A hollow rotor arm on a small folding drone is open underneath, and this part closes it over three 0.9 mm motor leads. Measured from the arm's hinge axis and the knuckle's underside (x outward, y toward the nose, z up), the opening runs from x = 6.6 to 75.7 and is 7.9 mm wide, and ways for the motor's plug carry it on, 5.4 mm wide to x = 4.1 and 6 mm wide to x = 79; the arm's underside lies at z = 0 near the hinge and drops to z = -4.1 at x = 16.8, on a step slanted 23° in plan, farther out toward +y. The arm offers a 1.4 mm screw from above at (11.4, -1.3), its boss ending at z = 7.3, and a boss for a screw from below at (64, -1.1), ending at z = -1.6; a rib in the arm at x = 31 ends at z = 1.9 over the leads. It sees weather and handling but little load, and 60,000 are made a year.

Little load and a visible underside call for a thin lid that follows the arm. I mould it in ABS, 1.1 mm thick, stepping from neck to beam on the same slant as the arm, so the surfaces run through. It lies inside the opening with about 0.1 mm of gap a side, and the arm's walls locate it. It leaves the plug's two ways open underneath, 2.6 mm long at the hinge and 3.5 mm at the motor, so it guards the leads from knocks but does not keep water out; their insulation must.

Each screw point gets what its direction asks. At the neck a tall boss rises to z = 7.3 with a 1.1 mm pilot for the screw from above. On the beam a 3 mm well sinks the head of the screw from below, and a raised seat meets the arm's boss, so tightening does not bow the lid.

A cross rib at x = 31 stops 1.7 mm short of the arm's rib. Bunched in a triangle, the leads are 1.7 to 1.8 mm high, but nothing keeps them so: side by side they are 0.9 mm high, have 0.8 mm to spare and can rattle. Before the lid goes on, the bunch needs a turn of 0.1 mm tape at the ribs; it is then at least 1.9 mm high, and the ribs grip it. All features stand along the mould's opening direction. Two of them, made plainly, would be too thick for the 1.1 mm wall and show as sink marks on the visible underside: a cross rib 1.2 mm at its tip is about 1.3 mm at its root, and a neck boss whose pilot ends just below the screw, at z = 3.3, is a solid 3.3 mm across under it. So the rib is 0.6 mm at its tip and 0.7 mm at its root, and the pilot is cored down to z = 0.8, tapering to 1.0 mm there so that its long pin draws. The boss's own wall is still 1.2 mm at its root, a little thicker than the lid, and the screw needs it; so a groove 0.5 mm wide and 0.3 mm deep runs round its foot, on the lid's inside, and stops 0.3 mm short of the lid's edge. The largest ball that fits into the plastic at the foot of either is then 1.2 mm across, little more than the lid's own 1.1 mm.

CAD program (build123d, mm):

```python
"""Rear cover right: the left cover, whose y runs toward the tail, is built first and then mirrored, so that y runs toward the nose."""

import functools
import math
from build123d import *

WALL = 1.1
DRAFT = 1.0
SMALL_PILOT = 1.1
SMALL_CLEAR = 1.6
SMALL_WELL = 3.0
SMALL_BOSS = 3.1
KNUCKLE_H = 9.8
REAR_LENGTH = 87
REAR_WIDTH, REAR_DROP = 10.2, 4.1
REAR_STEP = 16.8
REAR_SKEW = 23
REAR_LEAN = 0.9
REAR_NECK_SCREW, REAR_ARM_SCREW = (11.4, 1.3), (64, 1.1)
WINDOW_TO = 6.5
ARM_WALL = 1.35
CUP_R = 11.1
SEAT_Z = 3.2
LEAD_D = 0.9
LEAD_Z = SEAT_Z + 1.5
CLAMP_X = 31


def tan(degrees):
    return math.tan(math.radians(degrees))


def rectangle(x0, x1, y0, y1, r=0):
    return [(x0, y0, r), (x1, y0, r), (x1, y1, r), (x0, y1, r)]


def inside(plan, inset):
    """The plan moved inward."""
    moved = []
    for before, corner, after in zip([plan[-1], *plan], plan, [*plan[1:], plan[0]]):
        a, b = (Vector(corner[:2]) - Vector(before[:2])).normalized(), (Vector(after[:2]) - Vector(corner[:2])).normalized()
        at = Vector(corner[:2]) + Vector(-a.Y - b.Y, a.X + b.X) * (inset / (1 + a.dot(b)))
        r = corner[2] if len(corner) > 2 else 0
        moved.append((at.X, at.Y, r and max(r - math.copysign(inset, a.cross(b).Z), 0.3)))
    return moved


def outline(plan, inset=0.0, z=0.0):
    """The face within a plan, its corners rounded."""
    plan, edges, ends = inside(plan, inset), [], []
    for before, corner, after in zip([plan[-1], *plan], plan, [*plan[1:], plan[0]]):
        at, r = Vector(*corner[:2], z), corner[2]
        a, b = (Vector(*before[:2], z) - at).normalized(), (Vector(*after[:2], z) - at).normalized()
        half = math.radians(a.get_angle(b)) / 2
        ends.append((at + a * (r / math.tan(half)), at + (a + b).normalized() * (r / math.sin(half) - r), at + b * (r / math.tan(half)), r) if r else (at, at, at, 0))
    for (start, middle, end, r), following in zip(ends, [*ends[1:], ends[0]]):
        if r:
            edges.append(Edge.make_three_point_arc(start, middle, end))
        edges.append(Edge.make_line(end, following[0]))
    return Face(Wire(edges))


def block(plan, root, tip, inset=0.0, draft=DRAFT, mode=Mode.ADD, on=Plane.XY):
    """A plan raised from the height root to the height tip, narrowing toward the tip by its draft."""
    if draft < 0:
        root, tip, inset, draft = tip, root, inset + abs(tip - root) * tan(draft), -draft
    face, toward = on * outline(plan, inset, root), on.z_dir * math.copysign(1, tip - root)
    face = face if face.normal_at().dot(toward) > 0 else -face
    extrude(face, abs(tip - root), taper=draft, mode=mode)


def post(x, y, root, tip, d, draft=DRAFT, mode=Mode.ADD, on=Plane.XY):
    """A round boss or cored hole, d across at its tip."""
    h, axis = abs(tip - root), Plane(on.from_local_coords((x, y, root)), z_dir=on.z_dir * math.copysign(1, tip - root))
    add(Solid.make_cone(d / 2 + h * tan(draft), d / 2, h, axis) if draft else Solid.make_cylinder(d / 2, h, axis), mode=mode)


def hole(x, y, mouth, bottom, d, on=Plane.XY):
    post(x, y, mouth, bottom, d, 0, Mode.SUBTRACT, on)


def rib(a, b, root, tip, t=1.0, mode=Mode.ADD):
    """A wall from a to b in plan, t thick at its tip."""
    a, b = Vector(a), Vector(b)
    across = Vector(0, 0, 1).cross(b - a).normalized() * (t / 2)
    block([(p.X, p.Y) for p in (a - across, b - across, b + across, a + across)], root, tip, -abs(tip - root) * tan(0.6), 0.6, mode)


FRONTAL = Plane.XZ  # plans in (x, z); heights run toward -y


def rear_channel(inset=0.0):
    half = REAR_WIDTH / 2 - ARM_WALL + 0.2
    return inside(rectangle(WINDOW_TO + 0.1, REAR_LENGTH - CUP_R - 0.2, -half, half, 1), inset)


def across_rear_arm(side_view, reach=8):
    """A side view carried across a rear arm on the slant of its step."""
    slant = Vector(-tan(REAR_SKEW), 1) * reach
    return Solid.extrude((FRONTAL * outline(side_view)).translate(-slant), 2 * slant)


def rear_underside(lift=0.0, shift=0.0, reach=8):
    x, low = REAR_STEP + shift + lift * 0.8, lift - REAR_DROP
    return [(-2 * reach, lift), (x - REAR_LEAN, lift), (x, low), (REAR_LENGTH + 2 * reach, low)]


@functools.cache
def make_rear_cover_left():
    t, low = WALL, -REAR_DROP
    with BuildPart() as cover:
        add(across_rear_arm([*rear_underside(0, 0.1), *reversed(rear_underside(t, 0.2))]))
        block(rear_channel(0.12), low, t + 1, mode=Mode.INTERSECT)
        # A thin rib, a pilot cored into the lid and a groove round the boss's foot keep sink marks off the underside
        rib((CLAMP_X, -3.5), (CLAMP_X, 3.5), low + 0.5, LEAD_Z + low - LEAD_D / 2, 0.6)
        hole(*REAR_NECK_SCREW, t, t - 0.3, SMALL_BOSS + 1.2)  # the boss fills all but the groove
        post(*REAR_NECK_SCREW, 0.5, KNUCKLE_H - 2.5, SMALL_BOSS)
        post(*REAR_NECK_SCREW, KNUCKLE_H - 2.5, t - 0.3, SMALL_PILOT - 0.1, 0.6, Mode.SUBTRACT)
        post(*REAR_ARM_SCREW, low + 0.5, low + 2.5, SMALL_WELL + 2)
        post(*REAR_ARM_SCREW, low, low + 1.5, SMALL_WELL, mode=Mode.SUBTRACT)
        hole(*REAR_ARM_SCREW, low, 0, SMALL_CLEAR)
    return cover.part


part = make_rear_cover_left()
about = Plane.XZ

with BuildPart() as other:
    add(part)
    mirror(about=about, mode=Mode.REPLACE)

result = other.part
```
